A mixer has two lift-up doors of about 10 kg, each on one long hinge. This part is the moving half, fixed along the edge of a 10 mm plate on the door.

The hinge pin is 12 mm in diameter and held in two fixed knuckles, whose facing ends are 380 mm apart. Plastic bushes run on the pin, one at each end of your part. They are 14 mm outside and 14 mm long, with a flange 20 mm across and 1 mm thick that faces the knuckle. Allow 0.5 mm of play at each end. A flat plate lies under the whole hinge, 11 mm below the pin's axis.

The door swings up to 130° by hand, many times a day, and is washed. Sixty a year.

The plate below allows a radius of just under 11 mm, and the bush's flange is 20 mm across. A 20 mm tube suits both: it clears the plate by 1 mm and backs the whole flange.

It's thick-walled stainless 304 tube with a 13 mm bore, so the 12 mm pin touches only the bushes. It is sawn and faced to 377 mm. With two 1 mm flanges that makes 379 mm, and leaves 0.5 mm at each knuckle.

Each end has a 14 mm seat for its bush, 16 mm deep, so the 14 mm bush never bottoms before its flange is home. The wall there is still 3 mm. The seats are reamed after the tube has been welded to the door, because welding along one side bends it and would throw the two bushes out of line. A plain reamer would follow the bent bore, so the reamer sits on a 12 mm bar that runs through the tube and is guided at its far end. The ends have a small chamfer.

CAD program (OpenSCAD, mm):

```openscad
// Hinge barrel.

$fn = 96;

EDGE = 1;
HINGE_FROM = 45;
HINGE_TO = 525;
KNUCKLE_L = 50;
BARREL_D = 20;
BARREL_BORE = 13;
HINGE_PLAY = 0.5;
HINGE_BUSH_D = 14;
HINGE_BUSH_FLANGE = 1;
HINGE_SEAT_L = 16;
BARREL_IN = KNUCKLE_L + HINGE_PLAY + HINGE_BUSH_FLANGE;
BARREL_FROM = HINGE_FROM + BARREL_IN;
BARREL_TO = HINGE_TO - BARREL_IN;

length = BARREL_TO - BARREL_FROM;

module barrel() {
    r = BARREL_D / 2;
    bore_r = BARREL_BORE / 2;
    seat_r = HINGE_BUSH_D / 2;
    c = EDGE / 2;

    rotate_extrude()
        polygon([
            // outside, chamfered at both ends
            [r - c, 0],
            [r, c],
            [r, length - c],
            [r - c, length],
            // H7 seats of the bushes, with the bore between them
            [seat_r + c, length],
            [seat_r, length - c],
            [seat_r, length - HINGE_SEAT_L],
            [bore_r, length - HINGE_SEAT_L],
            [bore_r, HINGE_SEAT_L],
            [seat_r, HINGE_SEAT_L],
            [seat_r, c],
            [seat_r + c, 0]
        ]);
}

barrel();
```
